A cam lock sits in the plastic door of a medicine cabinet. Turning the key or tightening the lock's nut would twist the lock's body in the soft door. This part, on the door's inner face, must prevent that.

Datum: the lock's axis; x points to the hinges, y up.

- Lock body: 19 mm in diameter with two upright flats, 16 mm across, held by a ring nut.
- The door handle's two M4 screws pass through at (−16, 52) and (−16, 148).
- A raised lip of the door's lining stands at x = −26.
- Torque: 5 N m.
- Height: the lock's thread ends 15.5 mm above the door's inner face, and its nut takes 4 mm of that. The lock's cam turns higher up, 27.5 mm above the face.
- 300 a year, wiped now and then.

The torque needs somewhere firm to go, and the handle's screws, which clamp right through the door, are the nearest such points. A plate that joins lock and screws does the job: 5 N m over the 96 mm between the screws is only 52 N on each.

At the lock the forces are higher. The flats are about 10 mm long, so their corners press with roughly 500 N. Plastic would round off there; 2.5 mm of mild steel doesn't, and with the nut it takes only 6.5 of the thread's 15.5 mm.

The hole copies the lock's section with 0.3 mm of play, 19.3 mm round and 16.3 mm between the flats. The screws get 4.5 mm holes.

The outline is a plain rectangle, 42 × 174 mm, with 5 mm corners. It ends 3 mm short of the lining's lip and leaves more than 6 mm of steel around the lock. Laser cut and zinc plated, it needs no bend.

CAD program (FreeCAD, mm):

```python
"""Lock plate. Keeps the lock's body from turning, and hands its torque to the handle's two screws.

The origin is the middle of the door, 104 mm from the lock's axis toward the hinges; z points away from the door's inner face. Heights in the constants count from the floor.
"""

import FreeCAD as App
import Part
from FreeCAD import Vector

BARREL_PLAY = 0.3
DOOR_Z = 543
LOCK_X, LOCK_Z, LOCK_D, LOCK_FLATS = -104, DOOR_Z, 19, 16  # the usual double-D of cam locks
LOCK_PLATE, LOCK_PLATE_AT = (42, 174, 2.5), (-106, 614)
HANDLE_X = -120
HANDLE_Z = 643
HANDLE_PITCH = 96
CLEAR = {3: 3.4, 4: 4.5, 5: 5.5, 6: 6.6, 8: 9}  # clearance holes for metric screws


def rounded_plate(width, length, t, r, x, y):
    """A plate centred on (x, y), with its upright edges rounded."""
    box = Part.makeBox(width, length, t, Vector(x - width / 2, y - length / 2, 0))
    upright = [e for e in box.Edges if e.BoundBox.ZLength > t / 2]
    return box.makeFillet(r, upright)


def holes(places, d, depth):
    return [Part.makeCylinder(d / 2, depth, Vector(x, y, 0)) for x, y in places]


def handle_screws():
    return [(HANDLE_X, HANDLE_Z - DOOR_Z + v) for v in (-HANDLE_PITCH / 2, HANDLE_PITCH / 2)]


def lock_hole(play, t):
    """The section of the lock's body, through the plate."""
    x, y = LOCK_X, LOCK_Z - DOOR_Z
    flats = LOCK_FLATS + play
    barrel = Part.makeCylinder((LOCK_D + play) / 2, t, Vector(x, y, 0))
    return barrel.common(Part.makeBox(flats, 2 * LOCK_D, t, Vector(x - flats / 2, y - LOCK_D, 0)))


width, length, t = LOCK_PLATE
plate = rounded_plate(width, length, t, 5, LOCK_PLATE_AT[0], LOCK_PLATE_AT[1] - DOOR_Z)
plate = plate.cut(holes(handle_screws(), CLEAR[4], t))
plate = plate.cut(lock_hole(BARREL_PLAY, t))

result = plate
Part.show(result)
```
